Wood dust must be kept out of the top of a milling spindle's housing, and this part closes it. The housing's end is a 138 mm square with its corners rounded to a 177.8 mm circle, around a 121 mm bore; the spindle inside ends 3 mm below the rim. Four M5 threads, 14 mm deep, lie at ±52 mm both ways from the spindle's axis. The rim is 115 mm above the axis about which the spindle tilts, and the arm that holds it passes 265 mm from that axis. No working load falls on the part, but it is knocked now and then, and it rides on a tilting head. The line needs 30 a year.

With nothing to carry, a flat plate does the job. It is laser cut from 4.76 mm 6061-T6, which shrugs off a knock across the 121 mm bore and weighs about 0.2 kg on the tilting head. Bending or machining would add nothing.

The outline repeats the housing's end, so no edge stands out to catch chips, and the whole rim is covered.

Four plain 5.5 mm holes match the threads. An M5 × 16 screw then goes about 11 mm into the housing, short of the thread's end. Countersinks are not needed: the plate's upper edge swings only 138 mm from the tilt axis, far inside the arm's 265 mm, so the heads may stand proud.

CAD program (FreeCAD, mm):

```python
"""Spindle lid. Its underside, which lies on the housing's rim, is z = 0; the origin is on the spindle's axis."""

import FreeCAD as App
import Part
from FreeCAD import Vector

T5 = 4.76
CLEARANCE = {3: 3.4, 4: 4.5, 5: 5.5, 6: 6.6, 8: 9, 10: 11, 12: 13.5, 16: 17.5}
SPINDLE_W = 138
SPINDLE_CORNER = 177.8
SPINDLE_SCREW = 52


def span(size, middle=0):
    return middle - size / 2, middle + size / 2


def corners(w, h):
    return sorted({(x, y) for x in span(w) for y in span(h)})


SPINDLE_SCREWS = corners(2 * SPINDLE_SCREW, 2 * SPINDLE_SCREW)

lid = Part.makeBox(SPINDLE_W, SPINDLE_W, T5, Vector(-SPINDLE_W / 2, -SPINDLE_W / 2, 0))
lid = lid.common(Part.makeCylinder(SPINDLE_CORNER / 2, T5))
lid = lid.cut([Part.makeCylinder(CLEARANCE[5] / 2, T5, Vector(x, y, 0)) for x, y in SPINDLE_SCREWS])

result = lid
Part.show(result)
```
